Design the beam that carries one motor of a six-rotor drone and swings sideways for transport. Distances run outward from its vertical pivot.

- The pivot is a 6 mm fitted screw. A block with a 25.2 mm round socket surrounds the root, and its stop is 8.5 mm behind the pivot.
- At 54 mm a 12 mm wide clip grips a 25 mm round. An internal stiffener, made to suit the beam, supports it from 42 to 66 mm.
- The motor mount has a 25.05 mm bore from 356 mm to 399 mm, and a vertical 3 mm pin at 392 mm.
- The motor's axis is at 424 mm; its thrust is 32 N upward.
- Two 3 mm power leads and a 1.6 mm signal lead run inside. They leave downward at 333 mm through a grommet for a 12 mm hole.
- It works outdoors, and 800 are needed yearly.

Block, clip and mount all take a 25 mm round and the leads need a hollow, so stock tube does the job with no shaping. I choose 6061-T6 with a 1 mm wall, 407.5 mm long.

Just beyond the stiffener the thrust acts on a 358 mm lever: 32 x 358 = 11.5 N m. Over a section modulus of 435 mm³ that is 26 MPa, far below yield. Aluminium also takes the cross holes without bonded inserts.

The tube is sawn, then drilled in a single jig. This keeps the pivot and the mount's pin parallel, and so the motor upright. The pivot hole is reamed to 6.02 mm for its fitted screw. The 12 mm lead hole goes through the underside only, where the lever to the motor is down to 91 mm. Anodising protects the tube outdoors.

The part in build123d (millimetres):

```python
"""Folding arm, along x with z up; x = 0 is the drone's centre, 56 mm inward of the pivot."""

from build123d import *

HANGING = (Align.CENTER, Align.CENTER, Align.MAX)
REAMED = 6.02
PIN_D = 3
MOTOR_R = 480
ARM_D = 25
TUBE_WALL = 1
ARM_END_R = 455
PIVOT_R = 56
PIVOT_TAIL = 10
BLOCK_LIP = (20, 1.5)
FOLDING_ROOT_R = PIVOT_R - PIVOT_TAIL + BLOCK_LIP[1]
LEAD_HOLE_R = 389
LEAD_HOLE_D = 12
MOUNT_PIN_X = -32


def tube(diameter, length):
    with BuildPart() as stock:
        with BuildSketch():
            Circle(diameter / 2)
            Circle(diameter / 2 - TUBE_WALL, mode=Mode.SUBTRACT)
        extrude(amount=length)
    return stock.part


def arm(root):
    """An arm along x, from its root's radius to the motor mount, with the lead hole in its underside and the hole for the mount's pin."""
    with BuildPart() as piece:
        with Locations(Plane.YZ.offset(root)):
            add(tube(ARM_D, ARM_END_R - root))
        with Locations((LEAD_HOLE_R, 0, 0)):
            Cylinder(LEAD_HOLE_D / 2, ARM_D, align=HANGING, mode=Mode.SUBTRACT)
        with Locations((MOTOR_R + MOUNT_PIN_X, 0, 0)):
            Hole(PIN_D / 2)
    return piece.part


with BuildPart() as piece:
    add(arm(FOLDING_ROOT_R))
    with Locations((PIVOT_R, 0, 0)):
        Hole(REAMED / 2)

result = piece.part
```
